Patch cords run sideways through rings on the front of a rack panel. This part is half a ring: two of them, one turned half a turn about the fixing screw's axis, are butt welded end to end on that axis, and the screw's hole is then drilled through the seam. Datum: the screw's axis at the panel's front face.

- The screw is M6 x 10 with a 12 mm head. It must pass right through a nut that ends 6 mm behind the face.
- Two stops on the panel, 6.6 mm apart, flank the part from 13.5 to 16.8 mm above the axis and reach 4.75 mm forward.
- Room: 22.2 mm above the axis, 82 mm forward.
- A ring holds 24 cords of 6 mm. A cord turned upright enters between the two front ends; a level cord can't leave.
- 20 N at the front end, downward, leaves no lasting bend.
- Indoors, black, smooth to cord jackets.
- 160,000 a year.

The screw leaves at most 10 - 6 = 4 mm under its head, so a 6 mm wire has to be flattened there. I swage its end to a foot 11.8 x 2.4 mm, flush with the wire's back and 6.3 mm long, so that two feet seat the 12 mm head. Each foot carries half of a 6.4 mm hole.

With 20 N at the tip, the foot works at 20 x 77.8 / 11.3 = 138 MPa, against 235 MPa for S235 steel.

The wire is bent on a CNC bender with one centre-line radius, 6 mm. The arm's axis lies 18 mm above the screw's, which keeps the top at 21 mm. Near the front a 28° kink, 17 mm long, sets the tip 8 mm sideways; two halves then leave a 10 mm gap for a cord. The tip turns down 25 mm, so the pair overlaps by 14 mm and bars a level cord. Its end is rounded to 1.5 mm, and the wire is powder coated black.

The part in CadQuery (millimetres):

```python
"""Ring hook. The upper half of a ring; turned over, the lower. Origin: where the screw's axis meets the wire's."""

from math import cos, degrees, radians, sin
import cadquery as cq

WIRE, WIRE_R = 6, 6  # diameter, and the centre-line radius of every bend
ARM_Z, ARM_L = 18, 61
KINK, KINK_L = 28, 17  # sets the tips apart sideways, so that a cord slips between them
TIP_L, TIP_R = 25, 1.5
TIP_X = KINK_L * sin(radians(KINK))
TIP_Y = -ARM_L - KINK_L * cos(radians(KINK))
FOOT_L, FOOT_R, FOOT_HOLE = 6.3, 0.5, 6.4
FOOT_W, FOOT_T, RUN_OUT = 1.96 * WIRE, 0.4 * WIRE, 1.2 * WIRE  # as the swaging die leaves them

# Round wire, from the end of the run-out to the tip
# The run-out ends a little way into the first bend, at this angle
start_angle = (FOOT_L + RUN_OUT - (ARM_Z - WIRE_R)) / WIRE_R
start = cq.Vector(0, WIRE_R * (cos(start_angle) - 1), ARM_Z - WIRE_R + WIRE_R * sin(start_angle))
arm_start = cq.Vector(0, -WIRE_R, ARM_Z)
first_bend = cq.Edge.makeTangentArc(start, cq.Vector(0, -sin(start_angle), cos(start_angle)), arm_start)
line = cq.Wire.makePolygon(
    [
        arm_start,
        cq.Vector(0, -ARM_L, ARM_Z),
        cq.Vector(TIP_X, TIP_Y, ARM_Z),
        cq.Vector(TIP_X, TIP_Y, ARM_Z - TIP_L),
    ]
).fillet(WIRE_R)
path = cq.Wire.assembleEdges([first_bend, *line.Edges()])

round_section = cq.Sketch().circle(WIRE / 2).moved(cq.Location(start.toTuple(), (degrees(start_angle), 0, 0)))
hook = cq.Workplane().placeSketch(round_section).sweep(path).faces("<Z").edges().fillet(TIP_R)

# Foot, flush with the wire's back, and its run-out
flat_section = (
    cq.Sketch()
    .rect(FOOT_W, FOOT_T)
    .vertices()
    .fillet(FOOT_R)
    .reset()
    .moved(cq.Location((0, (WIRE - FOOT_T) / 2, FOOT_L)))
)
foot = cq.Workplane().placeSketch(flat_section).extrude(-FOOT_L)
run_out = cq.Workplane().placeSketch(flat_section, round_section).loft()

# Half of the screw's hole
screw_hole = cq.Workplane("XZ").circle(FOOT_HOLE / 2).extrude(-WIRE)

result = hook.union(foot).union(run_out).cut(screw_hole)
```
